- Lines the hand hollow in each side of a lift-off liquid tank and protects the side below it, where a padded holder rubs.
- Datum: the centre of the hollow's mouth, on the tank's flat side.
- Hollow: 96 x 64 mm at the mouth, with corners of 25 mm radius, and 22 mm deep. Its walls close in by 8 degrees, and its floor has an 8 mm edge radius.
- Flat side of the tank: 114 mm wide, from 66 mm above the datum to 340 mm below.
- Holder: from 173 mm below the datum downward, 9 mm off the tank. Its foam pad, 60 x 20 mm, presses 203 mm below the datum.
- The tank is rotomoulded HDPE and must not be pierced.
- Load: half of a full 27 kg tank, about 132 N, on the fingers of one hand.
- Wet hands, disinfectant. 400 a year.

The tank can't be drilled, so the strip has to be welded on, and HDPE welds best to HDPE. One moulding joins the lining and the rubbing strip, and the same piece fits both sides. Its shape draws straight out of a two-part mould, because the hollow already closes in by 8 degrees.

Everything is 2 mm thick. That leaves 7 mm in front of it for the holder's pad. The strip is 112 mm wide, just inside the flat, and runs from 40 mm above the datum to 323 mm below, so the pad presses on it and not on the seated tank. Only as the tank is lifted off does the pad brush the last 17 or 18 mm of its flat side, below the strip.

The lining follows the hollow with 0.8 mm of play, because the tank is rotomoulded. The usual scatter of about 1% is 1 mm on the hollow's 96 mm, or 0.5 mm a side. With only 0.3 mm of play, a tight hollow would hold the strip 0.2 / tan 8° = 1.4 mm off the tank. The wider play costs the hand 1 mm in width and height, and leaves about 91 x 59 mm for four fingers, 21 mm deep. The strip must be pushed up until the lining meets the top of the hollow, by about 0.8 mm, and be welded on there. The tank's wall then lies right behind it, so the 132 N pass into the tank and don't bend the lining. Wet fingers carry that load right at the edge of the lining's mouth, where a sharp edge would cut into them. So it is rounded to a 2 mm radius; the corner is still 2 mm thick.

The model, in build123d:

```python
"""Grip strip. x runs across the tank's side, y up and z out of it; the datum, the centre of the hollow's mouth, is at (0, 763, 0)."""

from functools import cache
from build123d import *

WALL = 3
STRIP_W, STRIP_SPAN, STRIP_R, STRIP_T = 112, (440, 803), 32, 2
GRIP_SIZE, GRIP_Z, GRIP_DEPTH, GRIP_R = (98, 66), 763, 22, 26
GRIP_PLAY = 0.8  # on each side of the lining, for the scatter of the rotomoulded hollow


def level(z):
    return Plane.XY.offset(z)


def patch(plane, x0, x1, y0, y1, r=0):
    """A rectangle by its edges, with round corners."""
    with BuildSketch(plane) as s:
        with Locations(((x0 + x1) / 2, (y0 + y1) / 2)):
            Rectangle(abs(x1 - x0), abs(y1 - y0))
        if r:
            fillet(s.vertices(), r)
    return s.sketch


def block(plane, size, at=(0, 0), r=0):
    """A rectangle by its size and middle."""
    return patch(plane, at[0] - size[0] / 2, at[0] + size[0] / 2, at[1] - size[1] / 2, at[1] + size[1] / 2, r)


@cache
def grip_pocket(grow=0):
    """The hand hollow in the tank's side, sunk along -z and standing out in front of it."""
    lead = 2 * WALL
    with BuildPart() as p:
        extrude(block(level(lead), (GRIP_SIZE[0] + 2 * grow, GRIP_SIZE[1] + 2 * grow), (0, GRIP_Z), GRIP_R + grow), -(lead + GRIP_DEPTH + grow), taper=8)
        fillet(p.edges().group_by(Axis.Z)[0], 8 + grow)
    return p.part


with BuildPart() as p:
    add(grip_pocket(-GRIP_PLAY))
    split(bisect_by=Plane.XY, keep=Keep.BOTTOM)
    extrude(patch(Plane.XY, -STRIP_W / 2, STRIP_W / 2, *STRIP_SPAN, STRIP_R), STRIP_T)
    add(grip_pocket(-GRIP_PLAY - STRIP_T), mode=Mode.SUBTRACT)
    fillet(p.faces().sort_by(Axis.Z)[-1].inner_wires()[0].edges(), STRIP_T)  # the mouth's edge, on which the fingers carry the tank

result = p.part
```
